- Right half of the case round an indoor 690 V switch's spring mechanism; must not feed a flame. 20,000 a year.
- Millimetres: right of the flat seam with the left half, forward of the back plate, up from the cross shaft.
- Cross shaft: 6.88 round end, 36 forward, leaves to the right. Its pinion reaches 15.8 right.
- Two steel plates, 2 thick, 110.3 tall, reach 11 right, but 15.5 level with the shaft; rear faces 53 and 72 forward. A forced handle pushes the front one's ends sideways: 28 N m / 108 mm = 260 N.
- Between the plates: two main springs, 16 round, 63.5 forward, which swing to both sides.
- Auxiliary slide: 2 thick, rear face 74.1 forward, reaches 15.1 right from 26.6 to 49.7 up, and rises 3. Its spring, 3.5 round, stands at the seam, 75.85 forward, 45.5 to 55.5 up.
- Left half: takes four 3.5 x 13 tapping screws from the right, two 11.5 forward, 32 up and down, and two 42 forward, 46.5 up and down.
- Through the front, level with the shaft: handle socket, 20 round, at the seam; padlock pin, 6 round, 12.8 right.
- Auxiliary contacts: levers enter 7.7 and 12.5 right, 33 to 43.6 up. They hang on a 4 wide hook, 9.9 right, tip 49.3 up, and catch 8.8 to 13 right, 29 up.
- Room: 41 right, 180 high, 150 deep.

This half has to locate a sprung mechanism and let a handle, a pin and contacts in from the front. Glass-filled PA6 V0 insulates and doesn't feed a flame, and at 20,000 a year a mould gives every rib and opening in one shot.

- **Mould:** it opens sideways, so the ribs stand on the side wall and the mechanism is laid in between them. One slide forms the openings in the front.
- **Plates:** slots 2.2 mm wide hold 2 mm of each plate's edge. The front ribs run into the front wall, which stiffens them.
- **Side wall:** its inner face is 16 mm from the seam, 0.2 mm clear of the pinion. With 2.5 mm of wall the half is 18.5 mm wide.
- **Screws:** four heads sit in wells, 3 mm from the seam, so a 13 mm screw reaches 10 mm into the left half.
- **Front:** a 20.4 mm opening clears the socket, and the padlock's hole runs into it. That hole is 6.35 mm at its narrowest, which leaves the 6 mm pin 0.35 mm. A moulded hole can come out 0.1 mm small, so one of 6.05 mm, with 0.05 mm to spare, might not let the pin in to lock the switch at OFF. The socket is in the pin's way too: the pin comes within 12.8 - 3 = 9.8 mm of the socket's axis, and the socket reaches 10 mm. Its designer is asked to cast it 19 mm round, which clears the pin by 0.3 mm; until then the pin fouls it. The opening here stays 20.4 mm, like the left half's, and leaves 0.7 mm round the smaller socket.

The part in build123d (millimetres):

```python
"""Case right. It lies on its side: X forward from the back plate, Y up from the cross shaft, Z left from the seam, so this half is at negative Z."""

from functools import cache
from math import radians, tan
from build123d import *

WALL, DRAFT, COVE = 2.5, 1, 1
SHOULDER = 41
SHAFT_X = 36
SHAFT_END_D = 6.88
FIXING_T = 3.5
CASE_SIDE, CASE_TOP, CASE_FACE = 18.5, 58, 79
SLIDE_TO = 96  # the pins that core the case's front reach this far
CASE_SCREWS, SCREW_SEAT = [(11.5, 32), (11.5, -32), (42, 46.5), (42, -46.5)], 3
FLANGE_D = 20
PADLOCK_X, PADLOCK_D = 12.8, 6.3  # the 6 mm locking pin of a handle, which is sold apart, goes through this hole and bars the socket's lobe at OFF
LEDGE_FACE, LEDGE_SIDE, LEDGE_YS = 87, 16, (45.5, 54)  # the upper ledge for auxiliary contacts
SILL_FACE, SILL_YS = 85, (19, 31.5)  # the lower one
CATCH_X, CATCH_W, CATCH_TOP, HOOK_W, HOOK_TIP = 9.9, 8.6, 52, 4, 49.3  # a hook hangs in the ledge's opening
AUX_COIL_D = 3.5
AUX_SPRING_L = 10
AUX_SEAT = CASE_TOP - WALL - AUX_SPRING_L
PLATE_T = 2
PLATE_W = 22
PLATE_END = 55.15
PLATE_XS = (53, 72)
RIB_YS = 24, CASE_TOP - WALL - 2
TOGGLE_X = 63.5
SEAT_Y = 43
MAIN_COIL_D = 16
AUX_Z = PLATE_XS[1] + PLATE_T + 0.1
UP = (Align.CENTER, Align.CENTER, Align.MIN)
FACING = Plane((0, 0, 0), x_dir=(0, 0, -1), z_dir=(1, 0, 0))  # the front-facing frame, within the frame on its side


def span(x0, x1, y0, y1, mode=Mode.ADD):
    """A rectangle between four sizes."""
    Polygon((x0, y0), (x1, y0), (x1, y1), (x0, y1), align=None, mode=mode)


def twin(x0, x1, y0, y1, mode=Mode.ADD):
    """The same, above and below the middle."""
    span(x0, x1, y0, y1, mode)
    span(x0, x1, -y1, -y0, mode)


def flare(amount, lean=DRAFT, mode=Mode.ADD):
    """Extrudes the last sketch along Z so that it widens: a rib seen from its crest, a pocket from its floor."""
    for block in extrude(amount=amount, mode=Mode.PRIVATE).solids():
        crest = block.faces().filter_by(Plane.XY).sort_by(Axis.Z)[0 if amount > 0 else -1]
        sides = block.faces().filter_by(lambda f: abs(f.normal_at().Z) < 0.5)
        add(block.draft(sides, Plane(crest.center(), z_dir=(0, 0, amount)), -lean), mode=mode)


def post(d, z0, z1, lean=DRAFT, mode=Mode.ADD):
    """A round boss or cored hole that has the diameter d at z0 and narrows toward z1."""
    with Locations(Plane((0, 0, z0), z_dir=(0, 0, z1 - z0))):
        Cone(d / 2, d / 2 - abs(z1 - z0) * tan(radians(lean)), abs(z1 - z0), align=UP, mode=mode)


def holder(inset):
    """The ledges on the case that take auxiliary contacts."""
    span(CASE_FACE - 4, LEDGE_FACE - inset, LEDGE_YS[0] + inset, LEDGE_YS[1] - inset)
    span(CASE_FACE - 4, SILL_FACE - inset, SILL_YS[0] + inset, SILL_YS[1] - inset * 0.6)


@cache
def case_body():
    """The outside of a left case half, solid."""
    with BuildPart() as body:
        with BuildSketch() as outline:
            span(0, CASE_FACE, -CASE_TOP, CASE_TOP)
            fillet(outline.vertices(), 1.2)
        extrude(amount=CASE_SIDE, taper=DRAFT)
        with BuildSketch():
            holder(0)
        extrude(amount=LEDGE_SIDE, taper=DRAFT)
        with BuildSketch():  # the upper ledge ends in an ear
            span(LEDGE_FACE - WALL, LEDGE_FACE, LEDGE_YS[1] - 4, LEDGE_YS[1])
        extrude(amount=CASE_SIDE - 1, taper=DRAFT)
        with BuildSketch():
            span(CASE_FACE - 4, LEDGE_FACE, LEDGE_YS[0], CASE_TOP)
        extrude(amount=5, taper=DRAFT)
        with BuildSketch():
            span(CASE_FACE - 4, SILL_FACE, SILL_YS[0] - 3, SILL_YS[0] + 1)
        extrude(amount=7.5, taper=DRAFT)
        with BuildSketch():
            span(37.2, 38, CASE_TOP - 0.6, CASE_TOP + 1)
        extrude(amount=CASE_SIDE, taper=-DRAFT, mode=Mode.SUBTRACT)
    return body.part


def case_slots():
    """Openings in the front for the levers and catches of auxiliary contacts."""
    through, notch = CASE_FACE - WALL - 0.6, SILL_FACE - WALL - 0.5
    with BuildPart() as slots:
        with BuildSketch(FACING.offset(through)):
            with Locations((-7.7, 38.3), (-12.5, 38.3)):
                RectangleRounded(3.4, 10.6, 1)
            with Locations((-CATCH_X, 0)):
                span(-CATCH_W / 2, CATCH_W / 2, LEDGE_YS[0] - 0.3, CATCH_TOP)
                span(-HOOK_W / 2, HOOK_W / 2, HOOK_TIP, CATCH_TOP, Mode.SUBTRACT)
        extrude(amount=SLIDE_TO - through, taper=-DRAFT)
        with BuildSketch(FACING.offset(notch)):
            span(-13, -8.8, SILL_YS[1] - 2.6, SILL_YS[1] + 0.5)
        extrude(amount=SLIDE_TO - notch, taper=-DRAFT)
    return slots.part


@cache
def case_shell():
    """What both halves share."""
    inner = CASE_TOP - WALL
    with BuildPart() as room:
        with BuildSketch():
            span(WALL, CASE_FACE - WALL, -inner, inner)
            twin(0, FIXING_T + 0.5 + WALL, SHOULDER - 3.5, inner, Mode.SUBTRACT)  # the back corners stay thick
        extrude(amount=CASE_SIDE - WALL, taper=DRAFT)
        fillet(room.edges().group_by(Axis.Z)[-1], COVE)
    with BuildPart() as shell:
        add(case_body())
        add(room.part, mode=Mode.SUBTRACT)
        with BuildSketch():
            holder(WALL)
            span(SILL_FACE - 1, SILL_FACE + 1, 23.5, 26)
        extrude(amount=LEDGE_SIDE - 2.2, taper=DRAFT, mode=Mode.SUBTRACT)
        with BuildSketch():  # seat of the slide's spring
            span(AUX_Z, AUX_Z + AUX_COIL_D + 0.2, AUX_SEAT - 0.5, inner)
        extrude(amount=AUX_COIL_D / 2 + 0.2, taper=DRAFT, mode=Mode.SUBTRACT)
        with BuildSketch():  # field of the dial
            span(CASE_FACE - 0.4, CASE_FACE + 1, -25.5, 10)
        extrude(amount=CASE_SIDE - 1.5, taper=DRAFT, mode=Mode.SUBTRACT)
        with BuildSketch():
            span(CASE_FACE - 4, LEDGE_FACE - WALL, 50, inner - 0.6)
            for x in (27, 36):  # dimples in the top
                span(x - 1.8, x + 1.8, CASE_TOP - 0.8, CASE_TOP + 1)
        extrude(amount=WALL, taper=DRAFT, mode=Mode.SUBTRACT)
        with BuildSketch(Plane.XY.offset(PLATE_W / 2 - 2)):  # slotted ribs for the frame plates
            for x, lip in zip(PLATE_XS, (2, 3)):  # the front ones run into the wall
                for y in RIB_YS:
                    twin(x - 2, x + PLATE_T + lip, y, y + WALL)
        flare(CASE_SIDE - PLATE_W / 2 + 0.5)
        lips = shell.edges().filter_by(Axis.Y).filter_by(lambda e: abs(e.center().X - TOGGLE_X) < MAIN_COIL_D / 2 and abs(e.center().Y) < SEAT_Y)
        chamfer(lips.group_by(Axis.Z)[0], 1.2)  # clear of the main springs
        with BuildSketch(Plane.XY.offset(PLATE_W / 2 + 0.1)):
            for x in PLATE_XS:
                span(x - 0.1, x + PLATE_T + 0.1, -PLATE_END - 0.1, PLATE_END + 0.1)
        extrude(amount=-2.5, mode=Mode.SUBTRACT)
        with Locations(FACING), Locations((0, 0, CASE_FACE)):
            Hole(FLANGE_D / 2 + 0.2, WALL + 1)
        add(case_slots(), mode=Mode.SUBTRACT)
    return shell.part


def padlock_hole():
    """It opens into the socket's bore."""
    through = CASE_FACE - WALL - 1.5
    with BuildPart() as hole:
        with BuildSketch(FACING.offset(through)):
            with Locations((PADLOCK_X, 0)):
                Circle(PADLOCK_D / 2)
            span(FLANGE_D / 2 - 1, PADLOCK_X, -2, 2)
        extrude(amount=SLIDE_TO - through, taper=-DRAFT)
    return hole.part


with BuildPart() as half:
    add(case_shell().mirror(Plane.XY))
    with Locations(*CASE_SCREWS):
        post(11, 0, 2 - CASE_SIDE, -DRAFT)
        post(7.8, -CASE_SIDE, -SCREW_SEAT, DRAFT, Mode.SUBTRACT)
        Hole(1.9)
    with Locations((SHAFT_X, 0)):
        Hole(SHAFT_END_D / 2 + 0.1)
    with BuildSketch():
        span(10, 22, CASE_TOP - WALL - 1, CASE_TOP + 1)
    extrude(amount=-7.5, taper=DRAFT, mode=Mode.SUBTRACT)
    with BuildSketch():  # the corners are cored
        twin(2, 4.5, SHOULDER - 1, CASE_TOP - WALL)
    extrude(amount=WALL - CASE_SIDE, taper=DRAFT, mode=Mode.SUBTRACT)
    add(padlock_hole(), mode=Mode.SUBTRACT)

result = half.part
```
